Inside a robot joint's brake, a steel star must slip before the gear is overloaded. We need the friction rings that go on either side of it, two in each of three joints, so 600 a year.

The shaft is 25 mm across. Each ring lies between the star and a steel washer 30 mm in outside diameter, which turns with the shaft. Disc springs press the stack together with 410 N in the hardest-loaded joints.

There the star must hold 2.6 N m and slip below 4.8 N m, dry, after months of standing still. Each ring has 0.6 mm of height at most. The joint is closed against dust, and some grease vapour is possible.

Steel on steel could seize after standing for months, and its friction would wander. Phenolic laminate runs dry against steel with a friction of about 0.3 and comes as thin flat sheet, from which the rings are laser cut.

The outside matches the washer at 30 mm. The bore is 25.3 mm, so the shaft centres the ring with 0.15 mm of room all round. That leaves a face 2.35 mm wide with a mean radius of 13.8 mm.

Two faces give 410 × 0.3 × 2 × 0.0138 = 3.4 N m, between the 2.6 to be held and the 4.8 that would do harm. Pressure is 410 N on 204 mm², or 2 MPa.

At 0.5 mm thick the ring fits its space. Friction scatters, so each stack should be set to its slip torque on the bench.

CAD program (build123d, mm):

```python
"""Large clutch lining."""

import math
from dataclasses import dataclass
from build123d import *

BUTTON_HEAD = {3: (5.7, 1.65, 2), 4: (7.6, 2.2, 2.5), 5: (9.5, 2.75, 3), 6: (10.5, 3.3, 4)}  # ISO 7380: head, height, key


def polar(radius, degrees):
    return radius * math.cos(math.radians(degrees)), radius * math.sin(math.radians(degrees))


def circle_of(diameter, count, start=0):
    return [polar(diameter / 2, start + k * 360 / count) for k in range(count)]


def ring(outside, bore, low, high):
    with BuildPart() as piece:
        with BuildSketch(Plane.XY.offset(low)):
            Circle(outside / 2)
            Circle(bore / 2, mode=Mode.SUBTRACT)
        extrude(amount=high - low)
    return piece.part


BAND = 1.5
BOARD = 1.6
PILOT = 2  # the reducer's output enters its flange so far
CARRIER_ANGLES, POST_ANGLES = (80, 150, -150, -80), (55, 180, -55)
SHIM, STAR, CLUTCH_WASHER, LINING = 0.5, 1.5, 0.5, 0.5  # the brake's slip clutch on the rotor's tail
CLUTCH_TOP, CLUTCH_FACE = SHIM + STAR + 2 * (CLUTCH_WASHER + LINING), 2.5
ROTOR_RING_GAP = 1.9
ROTOR_POLE = 2  # length of the poles on the rotor's encoder ring, as its read chip AS5304 takes them
MASTER_POLES = 64
TUBE_UNDER = 0.05  # the cable tube is turned so far under size; hard anodising gives back 0.025, which makes it f7
RELIEF_HOLE = 8


@dataclass(frozen=True)
class JointSize:
    """One size of joint. z runs from the seam toward the lid, x along the branch."""
    name: str
    radius: float  # barrel
    screw: int  # thread of reducer and connection screws
    socket: float  # radius of the bore that takes an output flange or a tube's end piece
    slip: float  # a side, off what goes into the socket
    socket_depth: float
    socket_screws: int
    band: float  # width of the rebate for flat ring and sponge ring
    mouth: tuple  # lid seam: height over the branch's axis, slope
    crown: tuple  # lid top: height over the branch's axis, slope, edge radius
    gear: int  # strain wave frame size
    gear_flange: tuple  # diameter, thickness, bolt circle
    gear_body: tuple  # diameter, depth behind the seat
    gear_output: tuple  # diameter, height before the seat, bolt circle
    gear_input: tuple  # diameter, length behind the body, bolt circle, thread
    gear_shaft: tuple  # diameter, bore
    motor: tuple  # stator diameter, stack, end winding, stator bore, rotor bore
    bearing: tuple  # bore, outside, width
    tube: tuple  # cable tube: diameter, wall
    board: float  # radius
    lift: int  # of the board over the carrier
    posts: float  # radius at which board and lid are screwed
    lid_post: int
    brake: float  # radius at which the pin stands
    spring: tuple  # disc springs that clamp the brake star: outside, bore, thickness, number nested, cone free and fitted, newtons of all
    nut: float  # diameter of the clutch nut
    dowel: int  # length of the pin that clocks a socket
    flange_thread: float  # depth to which the output flange's blind threads are tapped
    rotor_poles: int  # of the rotor's encoder ring
    master_pole: float  # length of a pole on the output ring's outer track
    capsule: tuple = ()  # the slip ring of a joint that turns twice round: diameter, length, spindle

    branch = property(lambda j: j.radius - 1)
    spigot = property(lambda j: j.socket - j.slip)
    socket_screw = property(lambda j: 2 * j.screw + 4)
    socket_flat = property(lambda j: 2 * j.screw)
    socket_screw_z = property(lambda j: -1 - j.socket_flat / 2)
    socket_screw_top = property(lambda j: j.branch - BAND - 0.3)
    socket_screw_seat = property(lambda j: j.socket_screw_top - BUTTON_HEAD[j.screw][1])
    short_screw = property(lambda j: 2 * j.screw + 2)
    journal = property(lambda j: (j.tube[0] - TUBE_UNDER) / 2)
    tube_bore = property(lambda j: j.tube[0] / 2 - j.tube[1])
    flange_bore = property(lambda j: RELIEF_HOLE / 2 if j.capsule else j.tube_bore)
    seat = property(lambda j: j.gear_output[1] - PILOT)
    gear_end = property(lambda j: j.seat + j.gear_body[1])
    hub = property(lambda j: j.gear_end + j.gear_input[1])
    hub_end = property(lambda j: j.hub + j.motor[1] + 3)
    stack_end = property(lambda j: j.hub + 1 + j.motor[1])
    carrier = property(lambda j: j.stack_end + j.motor[2] + 3)
    carrier_top = property(lambda j: j.carrier + j.bearing[2])
    tail = property(lambda j: j.lift - ROTOR_RING_GAP)
    nut_seat = property(lambda j: CLUTCH_TOP + j.spring[2] * j.spring[3] + j.spring[5])
    spanner_holes = property(lambda j: circle_of(j.bearing[0] + 10.4, 2))
    dowel_floor = property(lambda j: j.socket_screw_top - j.dowel)
    carrier_pilot = property(lambda j: j.motor[0] / 2 - 1)
    carrier_screws = property(lambda j: [polar(j.motor[0] / 2 + 4.5, a) for a in CARRIER_ANGLES])
    carrier_radius = property(lambda j: j.motor[0] / 2 + 8.5)
    carrier_flat = property(lambda j: j.motor[0] / 2 + 2)
    post_points = property(lambda j: [polar(j.posts, a) for a in POST_ANGLES])
    leads = property(lambda j: j.motor[0] / 2 - 4)
    board_z = property(lambda j: j.carrier_top + j.lift)
    board_flat = property(lambda j: j.board - 7)
    bus_plug = property(lambda j: j.board_flat - 9)
    motor_plug = property(lambda j: (9, 20.5 - j.board) if j is LARGE else (4.5, 16.5 - j.board))
    brake_plug = property(lambda j: (2, j.board - 8))
    tube_end = property(lambda j: j.board_z + BOARD + 7)
    rotor_track = property(lambda j: j.rotor_poles * ROTOR_POLE / math.tau)
    master_track = property(lambda j: MASTER_POLES * j.master_pole / math.tau)
    bridge = property(lambda j: j.lid_post - 2.2)
    bridge_top = property(lambda j: j.board_z + BOARD + j.bridge)


LARGE = JointSize("Large", radius=74.5, screw=5, socket=64, slip=0.05, socket_depth=12, socket_screws=10, band=11.5, mouth=(53, 20), crown=(86, 10, 10),
                  gear=32, gear_flange=(142, 11, 132), gear_body=(115, 32.5), gear_output=(97, 25, 72), gear_input=(54, 7, 45, 4), gear_shaft=(44, 36),
                  motor=(100, 23, 6, 75, 62), bearing=(25, 37, 7), tube=(18, 1.5), board=56, lift=12, posts=46, lid_post=20, brake=30,
                  spring=(39.6, 25.5, 0.5, 4, 0.8, 0.4, 410), nut=40, dowel=14, flange_thread=11, rotor_poles=48, master_pole=1.5, capsule=(15.5, 38, 8))
j = LARGE

result = ring(j.bearing[0] + 2 * CLUTCH_FACE, j.bearing[0] + 0.3, 0, LINING)
```
